An oval cam turns at up to 6,500 rpm inside a thin ball bearing and bends it. You have the bearing's inner race, which is pressed on the cam and stays there.

Measured from the cam's axis and the plane of the balls:
- the cam is as long round its edge as a 36.3 mm circle, stands 0.5 mm out on one axis and 0.5 mm in on the other, and is 5.2 mm wide; its edge has a lead-in of 0.5 mm at 30°;
- 23 balls of 4.366 mm run on a mean circle of 42.166 mm;
- a round cage, 39.6 mm in the bore, must not touch the race.

At the worst torque each lobe of the oval carries about 490 N through its balls. The bearing runs in grease. Quantity: 5,000 a year.

This race has to be hard for the balls yet thin enough to be sprung oval. I make it round in 100Cr6, turned from tube, hardened and ground, and let the cam bend it.

It is 1 mm thick at the shoulders and 0.75 mm under the groove. The oval tightens its radius from 18.6 to 17.4 mm, which stresses it by 210,000 × 0.5 × (1/17.4 − 1/18.6), or about 390 MPa. That bend is steady, because race and cam turn together. The bore is 0.015 mm smaller than the cam's equivalent circle and adds 0.015 / 36.3 × 210,000 = 87 MPa of hoop stress.

The race's bore edge has 0.15 mm of lead-in at 30°. With the cam's 0.5 mm that makes 0.65 mm, enough for the 0.5 mm step as the oval enters a round ring.

The groove has a radius of 0.52 of the ball's diameter and is 0.25 mm deep. On the long axis the shoulders then still clear the cage by 0.15 mm.

CAD program (FreeCAD, mm):

```python
"""Inner race, built about z. The plane of the balls lies at z = WAVE_Z, which is 15.2, not at 0."""

import math
import FreeCAD as App
import Part
from FreeCAD import Vector

WAVE_FRONT, WAVE_W = 17.8, 5.2  # front face and width of the cam and both races
WAVE_Z = WAVE_FRONT - WAVE_W / 2
CAM_D = 36.3
RACE_PRESS, RACE_EDGE = 0.015, 0.15  # on the cam
LEAD_ANGLE = 30
LEAD_RUN = 1 / math.tan(math.radians(LEAD_ANGLE))  # along the axis, for each mm of radius
RACE_BORE_D = CAM_D - RACE_PRESS
BALL_D, INNER_RACE_T = 4.366, 0.75  # 11/64 inch; the inner race under its groove, thinner than the outer
BALL_CIRCLE = CAM_D + 2 * INNER_RACE_T + BALL_D
TRACK_D = BALL_CIRCLE - BALL_D - RACE_PRESS  # of the free inner race
RACE_GROOVE_R, RACE_GROOVE_DEPTH = 0.52 * BALL_D, 0.25


def section(*stretches):
    """A half section through the axis, from runs of corners (radius, z)."""
    points = [Vector(r, 0, z) for stretch in stretches for r, z in stretch]
    return Part.Face(Part.makePolygon(points + points[:1]))


def race_seat():
    """The side of a race that faces away from the balls, from front to back."""
    end = WAVE_W / 2
    half = [(RACE_BORE_D / 2 + RACE_EDGE, end), (RACE_BORE_D / 2, end - RACE_EDGE * LEAD_RUN)]
    return [(r, WAVE_Z + side * z) for side in (1, -1) for r, z in half[::side]]


floor, end = TRACK_D / 2, WAVE_W / 2
shoulder = floor + RACE_GROOVE_DEPTH
half = [(shoulder - RACE_EDGE, end), (shoulder, end - RACE_EDGE)]
profile = section(race_seat(), [(r, WAVE_Z - side * z) for side in (1, -1) for r, z in half[::side]])
race = profile.revolve(Vector(0, 0, 0), Vector(0, 0, 1), 360)
groove = Part.makeTorus(floor + RACE_GROOVE_R, RACE_GROOVE_R, Vector(0, 0, WAVE_Z), Vector(0, 0, 1))

result = race.cut(groove)
Part.show(result)
```
